Between a robot's tool flange and the arm that holds a laser welding head, an adapter plate is needed. 400 a year.

Datum: flange axis and flange face.

- Flange: ISO 9409-1-125-6-M10, which has a Ø80 recess 8 mm deep, six M10 threads on Ø125 (the first at 30°) and a 10 mm pin on the same circle at 0°.
- Arm: butts against the plate's far side, 14 mm from the flange face. Its end is 64 × 92 mm, with four M8 threads at ±22 and ±34 mm, the longer spacing square to the line through the pin.
- The arm is screwed on at the bench, before the plate goes on the flange.
- Load: 120 kg at 210 mm from the flange face, in any direction as the flange turns.
- The head must return to the same place after removal.
- It's useful if the tool can also be fitted half a turn round.

The load makes 120 × 9.81 × 0.21 = 247 N m at the flange. Four M10 screws carry that: in the weaker direction their rows are 62.5 mm apart, so each takes about 2 kN. I leave out the two threads at 90° and 270°, and the plate can be 122 mm high instead of reaching round them. It's 146 mm wide to hold the pin holes.

Aluminium 6061 plate, milled, is light at the end of the arm and needs no tooling. A 79.96 mm spigot, 5 mm high, centres it in the flange's recess. There are two reamed 10 mm holes, opposite each other, so the single pin fits in both positions of the tool.

The arm's M8 screws go in from the flange side, which is open at the bench. Their counterbores leave 5.5 mm of plate under the heads, and the 8 mm heads end 0.5 mm below the flange face.

CAD program (CadQuery, mm):

```python
"""Tool plate."""

import math
import cadquery as cq

FIT = 0.04  # clearance of spigots and pins
CLEAR = {8: 9, 10: 11}
TOOL_THREADS_D = 125
TOOL_PIN = (62.5, 0)
TOOL_PLATE, TOOL_SPIGOT = (146, 122, 14), (80 - FIT, 5)
TOOL_PLATE_HOLES = (
    TOOL_THREADS_D * math.cos(math.radians(30)),
    TOOL_THREADS_D * math.sin(math.radians(30)),
)
TOOL_PLATE_PINS = (TOOL_PIN, (-TOOL_PIN[0], TOOL_PIN[1]))
TOOL_ARM_THREADS = (44, 68)
TOOL_ARM_HEAD = (15, 13.5)  # counterbore: diameter, depth
LEAD_IN = 0.4

# Plate with its screw holes and reamed pin holes
plate = (
    cq.Workplane("XY")
    .rect(*TOOL_PLATE[:2])
    .extrude(-TOOL_PLATE[2])
    .edges("|Z")
    .fillet(16)
    .faces(">Z")
    .workplane(origin=(0, 0, 0))
    .rarray(*TOOL_PLATE_HOLES, 2, 2)
    .hole(CLEAR[10])
    .pushPoints(TOOL_PLATE_PINS)
    .cskHole(10, 10 + 2 * LEAD_IN, 90)
)

# Spigot
plate = (
    plate.faces(">Z")
    .workplane(origin=(0, 0, 0))
    .circle(TOOL_SPIGOT[0] / 2)
    .extrude(TOOL_SPIGOT[1])
    .faces(">Z")
    .edges()
    .chamfer(1)
)

# Counterbored holes for the arm's screws
result = (
    plate.faces(">Z")
    .workplane(origin=(0, 0, 0))
    .rarray(*TOOL_ARM_THREADS, 2, 2)
    .cboreHole(CLEAR[8], *TOOL_ARM_HEAD)
)
```
